- The hanging point for a hoist at the tip of a crane's arm.
- Arm: a steel tube 90 mm square, wall 5, corners 7.5 in radius, cut square. The eye becomes part of it.
- Datum: the tube's axis at its end. The hook needs a round hole of 38.1 within 0.2, its axis parallel to the tube.
- The hook's tip needs at least 30 clear between the tube's underside and the hole. Its seat should be no lower than 135 under the axis, to save headroom.
- Load 1557 N straight down, with a hard hand push of up to 250 N sideways.
- No edge may cut into the hook. 300 a year, indoors.

A single flat plate across the tube's end puts the hole in the right direction without any bending. It is laser-cut from 8 mm S235.

The hole's centre is 100 under the axis. That leaves 36 between tube and hole for the hook's tip, and puts the seat at 119. The lower end is a 32 radius round the hole, so 13 mm of plate stands on each side. Tension there is only 1557 / (2 × 13 × 8) = 7.5 MPa. The thickness serves the hook: after 1 mm chamfers on both edges, it still has a 6 mm flat to sit on.

Above, the plate is 82 wide and stops 4 short of the tube's top and sides, which leaves a step for fillet welds. The laser leaves the hole rough, so it is milled to 38.1 and chamfered.

The model, in FreeCAD:

```python
"""Load eye, drawn lying flat.

The origin is the hole's centre, 100 under the tube's axis, on the face that meets the tube's end.
y points to the tube's top, and z away from the tube.
"""

import FreeCAD as App
import Part
from FreeCAD import Vector
from math import asin, atan2, cos, hypot, sin

ARM = 90
CORNER = 7.5  # corner radius of the tubes
PLATE = 8
LEDGE = 4  # a plate leaves this much of a tube's end bare, and a corner fillet fills the step
EYE_HOLE = 38.1  # 1.5 in hole for the hoist's hook
EYE_DROP, EYE_R, EYE_SHOULDER = 100, 32, 70
EDGE = 1  # chamfer on machined edges


def rim(part, d, z):
    """The circular edges of diameter d at height z."""
    circles = [e for e in part.Edges if isinstance(e.Curve, Part.Circle)]
    return [e for e in circles if abs(e.Curve.Radius - d / 2) + abs(e.Curve.Center.z - z) < 0.001]


def uprights(part, y):
    """The plate's upright edges at y."""
    centres = [(e, e.CenterOfMass) for e in part.Edges]
    return [e for e, c in centres if abs(c.y - y) + abs(c.z - PLATE / 2) < 0.001]


rise, side = EYE_DROP - EYE_SHOULDER, ARM / 2 - LEDGE
lean = atan2(side, rise) - asin(EYE_R / hypot(rise, side))
half = [(EYE_R * cos(lean), -EYE_R * sin(lean)), (side, rise), (side, EYE_DROP + side)]
outline = [Vector(x, y, 0) for x, y in half + [(-x, y) for x, y in reversed(half)]]
arc = Part.Arc(outline[-1], Vector(0, -EYE_R, 0), outline[0]).toShape()
blank = Part.Face(Part.Wire(Part.makePolygon(outline).Edges + [arc]))

eye = blank.extrude(Vector(0, 0, PLATE))
eye = eye.makeFillet(EYE_R, uprights(eye, rise))
eye = eye.makeFillet(CORNER - LEDGE, uprights(eye, EYE_DROP + side))
eye = eye.cut(Part.makeCylinder(EYE_HOLE / 2, PLATE + 2, Vector(0, 0, -1)))
eye = eye.makeChamfer(EDGE, rim(eye, EYE_HOLE, 0) + rim(eye, EYE_HOLE, PLATE))

result = eye
Part.show(result)
```
